The output shaft of a hobby servo, an acetal journal of 5.92 mm, needs an upper bearing in the ABS case. The bearing sits in a blind seat 10.0 mm across and 2 mm deep, entered from below; a shoulder of the turning gear lies 0.2 mm under the seat's mouth, and the shaft leaves through a 6.5 mm hole above. It takes up to 42 N sideways at stall and turns at no more than 53 rpm, greased, within half a turn or so; the yearly need is 500,000, and the cost leaves no room for a ball bearing.

At 42 N on 5.92 x 1.85 mm the pressure is only 3.8 MPa, and the shaft turns slowly, so a plain moulded ring is enough. Nylon suits an acetal journal, since unlike plastics rub better than like ones.

The bore is moulded at 6.1 mm. That gives 0.18 mm of play before the ring is pressed in and about 0.13 mm afterwards. The shaft needs 0.12 mm then, since this is the least that moulding tolerances on both pieces allow. The ring is 2 mm high and fills the seat, so the gear's shoulder keeps it from dropping out.

The outside is 10.1 mm for a press fit. A full ring pressed in by 0.1 mm would load the case all round and close the bore. Twelve shallow flutes take away 30% of the contact, but the lands between them are 1.9 mm wide and only 0.2 mm high, too stout to give, so the ring itself still shrinks. If ring and case share the 0.1 mm evenly, the bore closes by about 0.05 mm. A bore of 6.04 mm, with just the 0.12 mm that the shaft needs, would be left with about 0.07 mm, so the bore is moulded 0.06 mm larger. A 0.3 mm chamfer leads the ring into its seat, and a smaller one at the bore's lower end guides the shaft in.

The part in build123d (millimetres):

```python
"""Output bush."""

from build123d import *

LEAD_IN = 0.3
JOURNAL_D, RUNNING_PLAY = 5.92, 0.12  # the least that moulded sizes allow; the output rocks 2.5 degrees with the motor held
BUSH_D, BUSH_H, BUSH_PRESS, FLUTES, FLUTE_D, FLUTE_DEPTH = 10, 2, 0.1, 12, 1, 0.15
BORE_ALLOWANCE = 0.06  # makes up for what the bore closes by as the bush is pressed in


def up(z):
    """A sketch plane at height z that faces up."""
    return Plane.XY.offset(z)


def disc(plane, d, *centres):
    with BuildSketch(plane) as sketch:
        with Locations(*(centres or [(0, 0)])):
            Circle(d / 2)
    return sketch.sketch


def rims(part, z, d):
    """The circular edges of diameter d at height z."""
    return [e for e in part.edges().filter_by(GeomType.CIRCLE) if abs(e.arc_center.Z - z) < 0.01 and abs(2 * e.radius - d) < 0.09]


bore_d = JOURNAL_D + RUNNING_PLAY + BORE_ALLOWANCE
with BuildPart() as bush:
    extrude(disc(up(0), BUSH_D + BUSH_PRESS), BUSH_H)
    extrude(disc(up(0), bore_d), BUSH_H, mode=Mode.SUBTRACT)
    chamfer(rims(bush, BUSH_H, BUSH_D + BUSH_PRESS), LEAD_IN)
    chamfer(rims(bush, 0, bore_d), LEAD_IN / 2)
    with BuildSketch():  # shallow flutes; the lands between them are too wide to give as the bush is pressed in, so the bore closes by about 0.05
        with PolarLocations((BUSH_D + FLUTE_D) / 2 - FLUTE_DEPTH, FLUTES, 180 / FLUTES):
            Circle(FLUTE_D / 2)
    extrude(amount=BUSH_H, mode=Mode.SUBTRACT)

result = bush.part
```
